One lever on each side pushes a robot vacuum's bumper outward and reports a bump. Left and right are mirrored. Datum: the pivot axis, vertical; x outboard, y to the rear.

- Pivot: a fixed post, 4.0 mm across at most, with 6.4 mm of height under a washer.
- Bumper: its inner wall touches at (26.6, -18.3), pressing nearly straight back, and moves 2.5 mm.
- Spring: 4.4 mm outside, 3.7 mm inside, along y. Its front end sits at (20, -10.5). Force 0.85 N, rising to about 1.3 N.
- Optical gate: infrared beam along y at x = -11.9, in a slot 5 mm wide centred on y = 19.5. It must be cut near half stroke.
- Indoors, dusty, no grease.
- 100,000 a year.

Acetal slides on the post and the bumper without grease. In its natural colour it lets infrared through, so carbon black is added to make the flag opaque.

The piece is symmetric about its middle plane, 6 mm high. Turned over, it serves the other side, so one mould makes both hands.

- The lever is 2.2 mm thick and ends in a 1.5 mm radius that slides along the bumper's wall. Beyond the spring it carries at most 1.3 N × 8.9 mm = 12 Nmm, which is 2.4 MPa.
- A 3.2 mm peg, 3 mm long, keeps the spring on its seat.
- The flag's edge rests 1.1 mm from the beam. At 20 mm from the pivot, a turn of about 3.2 degrees closes that distance, which is near half stroke.
- The 4.2 mm bore leaves at least 0.2 mm on the post, so dust does not jam it.

The model, in FreeCAD:

```python
"""Paddle. Symmetric about z = 0, so that it is turned over for the other side. Carbon black makes its flag opaque to infrared.."""

import math
import FreeCAD as App
import Part
from FreeCAD import Vector

BODY = (114, -129, 129, 48, 14, 900, 360)
SKIN = 1.8
SIDE_DRAFT = 2.5
Z_BUMPER = 2.5
PADDLE_X, PADDLE_Y, Z_PADDLE, PADDLE_H, TIP_R, TIP_ANGLE = 52, -104, 13.5, 6, 1.5, 74
PADDLE_SEAT = (20, -10.5)
FLAG = (-10, 20)
PADDLE_POST_D = 4
LEVER_T = 2.2


def polar(r, degrees, x=0, y=0):
    return (x + r * math.cos(math.radians(degrees)), y + r * math.sin(math.radians(degrees)))


def polygon(*points):
    corners = [Vector(x, y, 0) for x, y in points]
    return Part.makePolygon(corners + corners[:1])


def span(x0, x1, y0, y1, inset):
    x0, x1, y0, y1 = x0 + inset, x1 - inset, y0 + inset, y1 - inset
    return polygon((x0, y0), (x1, y0), (x1, y1), (x0, y1))


def corner_centre(outline, way):
    half, nose, tail, front_r, rear_r, front_bow, rear_bow = outline
    end, r, bow = (nose, front_r, front_bow) if way < 0 else (tail, rear_r, rear_bow)
    return half - r, end - way * (bow - math.sqrt((bow - r) ** 2 - (half - r) ** 2))


CORNER_X, CORNER_Y = corner_centre(BODY, -1)
TIP_REACH = BODY[3] - SKIN - (Z_PADDLE - Z_BUMPER) * math.tan(math.radians(SIDE_DRAFT)) - TIP_R - 0.08
PADDLE_TIP = polar(TIP_REACH, -TIP_ANGLE, CORNER_X - PADDLE_X, CORNER_Y - PADDLE_Y)

(sx, sy), (fx, fy) = PADDLE_SEAT, FLAG
half_h = PADDLE_H / 2
narrowing = half_h * math.tan(math.radians(0.5))
arm_angle = math.degrees(math.atan2(PADDLE_TIP[1], PADDLE_TIP[0]))


def column(outline):
    """The outline drawn up from the middle plane, narrowing by the draft."""
    top = outline(narrowing).translated(Vector(0, 0, half_h))
    return Part.makeLoft([outline(0), top], True, True)


def disc(r, x, y, seam):
    """A drafted disc, with its seam turned to where the arm covers it."""
    cone = Part.makeCone(r, r - narrowing, half_h, Vector(x, y, 0))
    cone.rotate(Vector(x, y, 0), Vector(0, 0, 1), seam)
    return cone


def arm(inset):
    r = LEVER_T / 2 - inset
    return polygon(polar(r, arm_angle - 90), polar(r, arm_angle - 90, *PADDLE_TIP),
                   polar(r, arm_angle + 90, *PADDLE_TIP), polar(r, arm_angle + 90))


def flag(inset):
    """The stem from the hub, tapering from radius 0.9 to 0.8, and the bar across its end."""
    root_r, r = 0.9 - inset, 0.8 - inset
    bend = fx + 5
    along = math.degrees(math.atan2(fy, bend))
    spread = math.degrees(math.acos((0.9 - 0.8) / math.hypot(bend, fy)))
    right, left = along - spread, along + spread

    # where the left side of the stem meets the underside of the bar
    nx, ny = polar(1, left)
    inner = Vector((root_r - (fy - r) * ny) / nx, fy - r, 0)

    start = Vector(*polar(root_r, right), 0)
    bend_start = Vector(*polar(r, right, bend, fy), 0)
    bend_mid = Vector(*polar(r, (right + 90) / 2, bend, fy), 0)
    bend_end = Vector(bend, fy + r, 0)
    end_top = Vector(fx, fy + r, 0)
    end_mid = Vector(fx - r, fy, 0)
    end_bottom = Vector(fx, fy - r, 0)
    finish = Vector(*polar(root_r, left), 0)
    return Part.Wire([
        Part.LineSegment(start, bend_start).toShape(),
        Part.Arc(bend_start, bend_mid, bend_end).toShape(),
        Part.LineSegment(bend_end, end_top).toShape(),
        Part.Arc(end_top, end_mid, end_bottom).toShape(),
        Part.LineSegment(end_bottom, inner).toShape(),
        Part.LineSegment(inner, finish).toShape(),
        Part.LineSegment(finish, start).toShape(),
    ])


lever = disc(7 / 2, 0, 0, arm_angle).multiFuse([
    column(arm),
    disc(TIP_R, *PADDLE_TIP, arm_angle + 180),
    column(lambda inset: span(sx - 2.4, sx + 2.4, sy - 1.6, sy, inset)),
    column(lambda inset: span(sx - 0.6, sx + 1.2, sy - 4, sy - 1, inset)),
    column(flag),
]).removeSplitter()

paddle = lever.fuse(lever.mirror(Vector(0, 0, 0), Vector(0, 0, 1))).removeSplitter()
paddle = paddle.fuse(Part.makeCylinder(3.2 / 2, 3.5, Vector(sx, sy - 0.5, 0), Vector(0, 1, 0)))
paddle = paddle.cut(Part.makeCylinder((PADDLE_POST_D + 0.2) / 2, 2 * PADDLE_H, Vector(0, 0, -PADDLE_H)))

result = paddle.removeSplitter()
Part.show(result)
```
